When a battery is out of this robot's torso, a hand can reach into the bay, and above the bay sits a power board at up to 67.2 V and 60 A. We need a barrier between them. It is held by two facing grooves, 3.4 mm high and 2 mm deep, whose mouths are 160 mm apart; front and rear walls stand 144 mm apart. From the middle, x to the robot's left, wires must pass along the front wall between x = -52 and 34, and along the rear wall between -13 and 13. No finger may follow them. It goes in from the rear before the rear wall is on.

The barrier has to insulate, resist fire and survive a knock from a hand or a battery, so I choose flame-retardant polycarbonate. A metal sheet would bring its own risk under a live board.

It is a flat 3 mm sheet, 163.6 x 143.8 mm, cut on a router with a cutter of 6 mm or less, because a laser browns and chars polycarbonate's edges. It reaches 1.8 mm into each groove and has 0.4 mm of play in height, so it slides in by hand and needs no screws; the walls then trap it. Two notches let the wires through. Each leaves a gap of only 10 mm to the wall, too narrow for an adult's finger, and their inner corners have a 3 mm radius so that no crack starts there. The outer corners are rounded 2 mm to enter the grooves.

The model, in OpenSCAD:

```openscad
// Partition.
//
// Roofs the battery bay, so that a hand in an empty bay reaches nothing live. It slides into grooves of the side frames.
//
// x is from the middle to the robot's left, y from the middle backward, and z up from the hip centres, 521 mm below the sheet.

$fn = 96;

TORSO_Y = 75;
FRAME_X = 80;
WALL_T = 3;
PARTITION_Z = 521;
PARTITION_T = 3;
PARTITION_GROOVE = [3.4, 2];  // the groove's height and depth
PARTITION_NOTCHES = [[-1, -52, 34], [1, -13, 13]];  // for the wires, at the front and rear edge: [way, x0, x1]
FINGER_GAP = 10;

half_x = FRAME_X + PARTITION_GROOVE[1] - 0.2;
half_y = TORSO_Y - WALL_T - 0.1;

// A rectangle with rounded corners, between two opposite corners.
module box(u0, u1, v0, v1, radius) {
    offset(r = radius)
        translate([min(u0, u1) + radius, min(v0, v1) + radius])
            square([abs(u1 - u0) - 2 * radius, abs(v1 - v0) - 2 * radius]);
}

module partition() {
    translate([0, 0, PARTITION_Z])
        linear_extrude(PARTITION_T)
            difference() {
                box(-half_x, half_x, -half_y, half_y, 2);
                for (notch = PARTITION_NOTCHES) {
                    way = notch[0];
                    box(notch[1], notch[2], way * (TORSO_Y - WALL_T - FINGER_GAP), way * 80, 3);
                }
            }
}

partition();
```
